- Shuts the 63.5 mm bore of a hand-operated vacuum valve, 1e-10 mbar to 1 bar, baked at 200 °C open and 150 °C shut, dry.
- Datum: bore axis and flat lapped seat, gate shut; x is the opening direction.
- Carries an FKM O-ring, 63.09 x 3.53 mm, on a 67.8 mm circle. Metal contact limits squeeze to 28%.
- Hangs on two 4.5 mm cross pins at x = ±12, 8.2 mm up, pressed in from one side. Swing links start 17 mm either side of centre; a 6.5 mm spring runs midway.
- Stainless end stop: flat at x = -37.4, 5.7 to 13.6 mm up.
- Lifts 1.8 mm until its back meets the carriage, 6.3 mm up. Taller features fit only within x = ±18.5, y = ±20 or beyond x = -34.1, up to 11.7 mm.
- Then slides 69.7 mm and must clear the bore.
- Load: 1,300 N, shared by the pins' four ends.
- 500 a year.

Face and ring groove decide the seal, so the gate is turned from 304; its back is then milled and the pin holes reamed.

The groove is 2.55 mm deep. The ring stands 0.98 mm proud, and the face landing on the seat stops the squeeze at 28%. A dovetail with a 3.2 mm throat holds the 3.53 mm cord while the gate slides. Vents of 1 mm open both groove corners, which would otherwise trap gas.

The plate is 4.5 mm thick, what the carriage leaves after the lift. At 74.8 mm across, it reaches as far as the stop's face when shut and stands 0.5 mm outside the bore when open.

Two 6 mm ribs carry the pins close beside the links and leave the middle to the spring. One rib's holes are 4.48 mm and grip; the other's are 4.51 mm, so the pins slip through.

A 12 mm wide nose rises at the rim past pin height, so the stop pushes in line with the pins and doesn't tip the gate. Only the nose is silvered, against galling on the stop.

CAD program (build123d, mm):

```python
"""Gate."""

from math import radians, tan
from build123d import *

EDGE, BREAK = 0.5, 0.3  # how far outside the face the groove's cut starts, and the rim's chamfer
SNUG = 0.01
SHEET = 3
CASE_END = 42.9
STOP_T = 2.5
GATE_D, GATE_T, GATE_H, GATE_PIN_H = 2 * (CASE_END - SHEET - STOP_T), 4.5, 11.5, 8.2
GATE_PIN_D = 4.5
RIB_L, RIB_W, RIB_OUT, NOSE_L, NOSE_W = 32, 6, 16.8, 2.5, 12
GROOVE_D, GROOVE_W, GROOVE_DEPTH, DOVETAIL, LIP_R, FLOOR_R = 67.8, 2.75, 2.55, 55, 0.25, 0.5
VENT_D, VENT_R, VENT_Z = 1, 31.3, 2
SWING_X = 12
PIN_SEATS = [(-1, GATE_PIN_D - 2 * SNUG), (1, GATE_PIN_D + SNUG)]  # gate pins slip through the +y rib and are tight in the other


def section(*steps):
    """A turned half section from (diameter, height, corner)."""
    return [(d / 2, *rest) for d, *rest in steps]


GATE_HOLES = [(i * SWING_X, GATE_PIN_H, j, seat) for i in (-1, 1) for j, seat in PIN_SEATS]  # x, z, side, diameter
GATE_SECTION = section((0, 0), (GATE_D, 0, -BREAK), (GATE_D, GATE_H), (0, GATE_H))
FLOOR_W = GROOVE_W + 2 * GROOVE_DEPTH / tan(radians(DOVETAIL))
GROOVE_SECTION = section((GROOVE_D + FLOOR_W, -EDGE), (GROOVE_D + FLOOR_W, 0), (GROOVE_D + GROOVE_W, 0, LIP_R), (GROOVE_D + FLOOR_W, GROOVE_DEPTH, FLOOR_R),
                         (GROOVE_D - FLOOR_W, GROOVE_DEPTH, FLOOR_R), (GROOVE_D - GROOVE_W, 0, LIP_R), (GROOVE_D - FLOOR_W, 0), (GROOVE_D - FLOOR_W, -EDGE))


def outline(corners):
    with BuildSketch() as sketch:
        with BuildLine():
            Polyline([c[:2] for c in corners], close=True)
        make_face()
        for x, y, size in (c for c in corners if any(c[2:])):
            corner = sketch.vertices().sort_by_distance((x, y, 0))[0]
            (fillet if size > 0 else chamfer)(corner, abs(size))
    return sketch.sketch


def turned(half_section):
    with BuildPart() as piece:
        with BuildSketch(Plane.XZ):
            add(outline(half_section))
        revolve(axis=Axis.Z)
    return piece.part


with BuildPart() as gate:
    add(turned(GATE_SECTION))
    add(turned(GROOVE_SECTION), mode=Mode.SUBTRACT)
    with GridLocations(0, 2 * VENT_R, 1, 2):  # vents into both corners of the groove, behind its lips
        Hole(VENT_D / 2, VENT_Z)
    with Locations(Plane.XZ.offset(GATE_D / 2), Plane.XZ.offset(-GATE_D / 2)), Locations((0, VENT_Z)):
        Hole(VENT_D / 2, 1.5 * VENT_D)
    with BuildSketch(Plane.XY.offset(GATE_T)):  # the back keeps two ribs, and a nose in line with their pins
        Circle(GATE_D)
        with GridLocations(0, 2 * RIB_OUT - RIB_W, 1, 2):
            Rectangle(RIB_L, RIB_W, mode=Mode.SUBTRACT)
        with Locations((-GATE_D / 2, 0)):
            Rectangle(2 * NOSE_L, NOSE_W, mode=Mode.SUBTRACT)
    extrude(amount=GATE_H, mode=Mode.SUBTRACT)
    for x, z, side, d in GATE_HOLES:
        with Locations(Plane((x, side * RIB_OUT, z), z_dir=(0, side, 0))):
            Hole(d / 2, RIB_OUT)

result = gate.part
```
